We need a shaft for a small outrunner motor, 6,000 a year. Heights are from the motor's mounting face, mm.

It runs in two ball bearings of 2 mm bore. Their inner rings are 3 mm outside; the lower one starts at 0 and the upper one, 2.5 wide, ends at 11.2. The rotor's cap has a 2.00 mm bore from 11.5 to 14.4 and must sit firmly at that height, clear of the bearing's fixed ring. Above it the shaft only centres a propeller with a 1.55 mm bore and a hub 4.6 high; screws in the cap drive it.

Below the face, in the arm that the motor is screwed to, there is a hole 5 mm across and 3 mm deep. Whatever holds the shaft down there must come off with hand tools and leave about 0.1 mm of end play.

Thrust is 3.7 N upward. In a crash, 31 N pushes sideways at height 19, and the shaft must stay straight.

The crash sets the material. The upper bearing's middle is at 9.95 mm, so the moment there is 31 × 9.05 = 281 N·mm. On a 2 mm shaft that is about 360 MPa, which would bend soft stainless steel. 420 stainless, hardened, has ample margin and also resists rust. The ends are turned soft; after hardening, the bearing and press diameters are ground.

From the bottom up:
- The tail ends 1.6 mm below the face, inside the hole. A groove 1.5 mm in diameter takes a standard E-clip, which goes on and comes off sideways while the motor is off its arm. With a 0.3 mm washer above the clip, the end play is about 0.1 mm.
- The journal is 1.995 mm, a sliding fit in both bearings.
- A collar, 2.8 mm across and 0.3 mm thick, rests on the upper inner ring. It is smaller than that ring, so it can't rub the fixed one. The cap is pressed down to it.
- The press seat is 2.02 mm.
- A 1.5 mm stub, 4 mm long, stays inside the propeller's hub.

CAD program (CadQuery, mm):

```python
"""Motor shaft."""

import cadquery as cq

TUBE_H = 10.6
FLANGE_T = 0.6
RING_Z = 5
RING_H = 6.2
CAP_Z = RING_Z + RING_H
CAP_H = 3.2
CAP_HOLLOW = 0.3
WASHER_T = 0.3
COLLAR_D = 2.8
END_PLAY = 0.1
CLIP_T = 0.4
GROOVE_D = 1.5
GROOVE_W = 0.45
SHAFT_D, SHAFT_TAIL, STUB_D, STUB_L = 2, 1.6, 1.5, 4
PRESS = 0.02
SHAFT_PLAY = 0.005
PROP_Z = CAP_Z + CAP_H

GROOVE_Z, COLLAR_Z, COLLAR_TOP = -WASHER_T - END_PLAY - CLIP_T, TUBE_H + FLANGE_T, CAP_Z + CAP_HOLLOW
JOURNAL_R, PRESS_R = (SHAFT_D - SHAFT_PLAY) / 2, (SHAFT_D + PRESS) / 2
SHAFT_SECTION = [(0, -SHAFT_TAIL), (SHAFT_D / 2 - 0.2, -SHAFT_TAIL), (JOURNAL_R, 0.2 - SHAFT_TAIL), (JOURNAL_R, GROOVE_Z), (GROOVE_D / 2, GROOVE_Z),
                 (GROOVE_D / 2, GROOVE_Z + GROOVE_W), (JOURNAL_R, GROOVE_Z + GROOVE_W), (JOURNAL_R, COLLAR_Z), (COLLAR_D / 2, COLLAR_Z), (COLLAR_D / 2, COLLAR_TOP),
                 (PRESS_R, COLLAR_TOP), (PRESS_R, PROP_Z - 0.35), (STUB_D / 2, PROP_Z - 0.1), (STUB_D / 2, PROP_Z + STUB_L - 0.3), (STUB_D / 2 - 0.3, PROP_Z + STUB_L),
                 (0, PROP_Z + STUB_L)]

result = cq.Workplane("XZ").polyline(SHAFT_SECTION).close().revolve(360, (0, 0, 0), (0, 1, 0))
```
